Sand would score the plastic riser tube of a pop-up sprinkler, so this piece covers it where a rubber wiper slides. The wiper is made for a running diameter of 44.45 mm. All depths are from the riser's top. The plastic tube is 43.73 mm across, ends 0.4 mm down with its edge broken by 0.8 mm, and has a shoulder 112 mm down. An O-ring of 1.5 mm cord sits 10.3 mm down in a groove 41.1 mm across at its floor. Two opposite holes of 2.5 mm lie 108 mm down. Below the O-ring, water at up to 6.9 bar gets between tube and cover. The turret turns 0.6 mm above. The cover must neither turn nor creep in 1,500 rises, always wet and in sandy soil. Yearly need: 200,000.

The running diameter and the tube leave 0.36 mm a side. I use 304 stainless tube with a 0.4 mm wall, which grips the plastic by 0.04 mm a side. Water behind it at 6.9 bar gives a hoop stress of 0.69 × 21.8 / 0.4 = 38 MPa, which is low for this steel.

It is cut from 1 3/4 inch tube and polished for the wiper. At 111.8 mm long it stops 0.2 mm short of the shoulder. The foot has an inner chamfer 0.9 mm long that opens the bore by 0.25 mm a side, so that it slides over the O-ring without cutting it.

Once it is pressed on, the top edge is rolled in to a 41.4 mm hole and holds on the tube's end. Two dimples at the foot are pushed 0.4 mm into the tube's holes, so it can neither turn nor lift. There is no glue and no separate fastener.

CAD program (OpenSCAD, mm):

```openscad
/*
Riser sleeve, drawn upside down: z = 0 is the riser's top, and z is the depth below it.

RISER_H, SHOULDER_Z and DIMPLE_Z are heights from the underside of the riser tube's flange, 146 mm below that top.
*/

$fn = 96;
TUBE_FN = 360; // facets around the tube
eps = 0.01;

RISER_R = 1.75 * 25.4 / 2; // 1 3/4 inch tube
STEEL = 0.4;
RISER_H = 146;
STEEL_BEND = 0.8;
RISER_HOLE = 41.4;
SHOULDER_Z = 34;
SLEEVE_L = RISER_H - SHOULDER_Z - 0.2;
DIMPLE_Z = SHOULDER_Z + 4;
LEAD_IN = 0.25; // chamfers that slide over O-rings
LEAD_IN_L = 0.9;

// Two round plugs that stand outward from a radius.
module dimples(radius, diameter, z) {
    for (side = [0, 180])
        rotate([0, 0, side])
            translate([radius, 0, z])
                rotate([0, 90, 0])
                    cylinder(d = diameter, h = 2);
}

// Half section of a cup with a rounded bottom corner.
module cup(radius, length, corner) {
    hull() {
        square([radius - corner, length]);
        translate([0, corner]) square([radius, length - corner]);
        translate([radius - corner, corner]) circle(r = corner);
    }
}

// A thin steel tube whose end on z = 0 turns in to a narrow rim.
module sleeve(length, hole) {
    rotate_extrude($fn = TUBE_FN)
        difference() {
            cup(RISER_R, length, STEEL_BEND + STEEL);
            translate([0, STEEL]) cup(RISER_R - STEEL, length, STEEL_BEND);
            translate([0, -eps]) square([hole / 2, STEEL + 2 * eps]);
        }
}

module sleeve_lead_in() {
    bore = RISER_R - STEEL;
    z = SLEEVE_L - 2 * LEAD_IN_L;
    rotate_extrude($fn = TUBE_FN)
        polygon([
            [0, z],
            [bore - LEAD_IN, z],
            [bore + LEAD_IN, SLEEVE_L],
            [bore + LEAD_IN, SLEEVE_L + eps],
            [0, SLEEVE_L + eps]
        ]);
}

// Two dimples near its foot lock it to the riser tube
z = RISER_H - DIMPLE_Z;
module plugs() {
    intersection() {
        dimples(RISER_R - 2 * STEEL, 2.4, z);
        cylinder(r = RISER_R - STEEL / 2, h = SLEEVE_L, $fn = TUBE_FN);
    }
}

difference() {
    union() {
        sleeve(SLEEVE_L, RISER_HOLE);
        plugs();
    }
    dimples(RISER_R - STEEL, 1.7, z);
    sleeve_lead_in();
}
```
